Please design the upright plate that stands on each side of a small quadcopter's body and carries the tilting camera head. One shape serves both sides; we need 300 a year.

Datum: x forward from the craft's centre, z up from the frame's underside. The plate stands on the frame's top at z 4. M2 screws pass through it at (24.2, 10.4), (24.1, 20.6), (-4.0, 18.6) and (-24.2, 11.0). A 3.0 mm peg of the head's support enters at (10.0, 19.9), and that support crosses above the plate at z 23.4 from x 4.2 to 14.8.

Circuit boards pass underneath from x -15 to 18, with screw tips up to z 14.8 at x -11.3 and 14.3. The head's floor is at z 28.5 when level; at full tilt its rear edge comes down to z 21.3 at x -0.2. Each plate takes 25 N downward from the head.

The boards are wider than the body, so the plate has to bridge them. It stands on two feet, behind x -15.8 and ahead of x 20.5, with an arch between them that rises from 15.1 to 16.6 mm over the screw tips.

I rout it from 2 mm phenolic laminate, which is flat, light and doesn't conduct beside the boards. Outline and holes come from one set-up.

The top edge drops to about 21.0 where the tilted head comes down, which leaves 0.3 mm at 30 degrees for the scatter of the parts. With the edge at 21.3 the head just touches there, and one that sits 0.2 mm low meets the plate about a degree short of full tilt.

The plate is 5.3 mm deep near mid-span. Taken as a beam over the 36 mm arch, 25 x 36/4 = 225 N mm over 2 x 5.3²/6 = 9.4 mm³ gives 24 MPa, under half of what the laminate holds.

Screw holes are 2.2 mm and the peg's hole 3.2 mm. The corners above the feet are rounded to 1.5 mm.

CAD program (CadQuery, mm):

```python
"""Side plate. Arches over the board stack. Drawn flat: its y is the craft's z."""

import math
import cadquery as cq

M2_CLEAR = 2.2
PLATE_T = 2.0
PLATE = [(-29, 4), (-15.8, 4), (-15.8, 11), (-13.8, 14.4), (-12, 15.1), (-2, 15.1), (4, 16.6), (17.5, 16.6), (20.5, 13.5), (20.5, 4), (28.3, 4), (27.6, 12.5),
         (27.4, 21), (26, 27.5), (21.5, 27.5), (19.5, 23.2), (4.5, 23.2), (0.5, 21.0), (-5.5, 21.1), (-29, 13.2)]  # from x 0.5 to -5.5 it clears the head at full tilt by 0.3
LOW_SCREW, MID_SCREW, REAR_SCREW = (24.2, 10.4), (-4.0, 18.6), (-24.2, 11.0)
PEG_AT = (10.0, 19.9)
PEG_HOLE = 3.2
PIVOT = (12.0, 29.5)
LOCK_R, LOCK_ANGLE = 15.0, -36.5
LOCK_SCREW = (PIVOT[0] + LOCK_R * math.cos(math.radians(LOCK_ANGLE)), PIVOT[1] + LOCK_R * math.sin(math.radians(LOCK_ANGLE)))

PLATE_SCREWS = [LOW_SCREW, LOCK_SCREW, MID_SCREW, REAR_SCREW]

plate = (
    cq.Workplane("XY")
    .polyline(PLATE)
    .close()
    .extrude(PLATE_T)
    .edges("|Z and (not <Y)")
    .fillet(1.5)
    .faces(">Z")
    .workplane(origin=(0, 0, 0))
    .pushPoints(PLATE_SCREWS)
    .hole(M2_CLEAR)
    .pushPoints([PEG_AT])
    .hole(PEG_HOLE)
)

result = plate
```
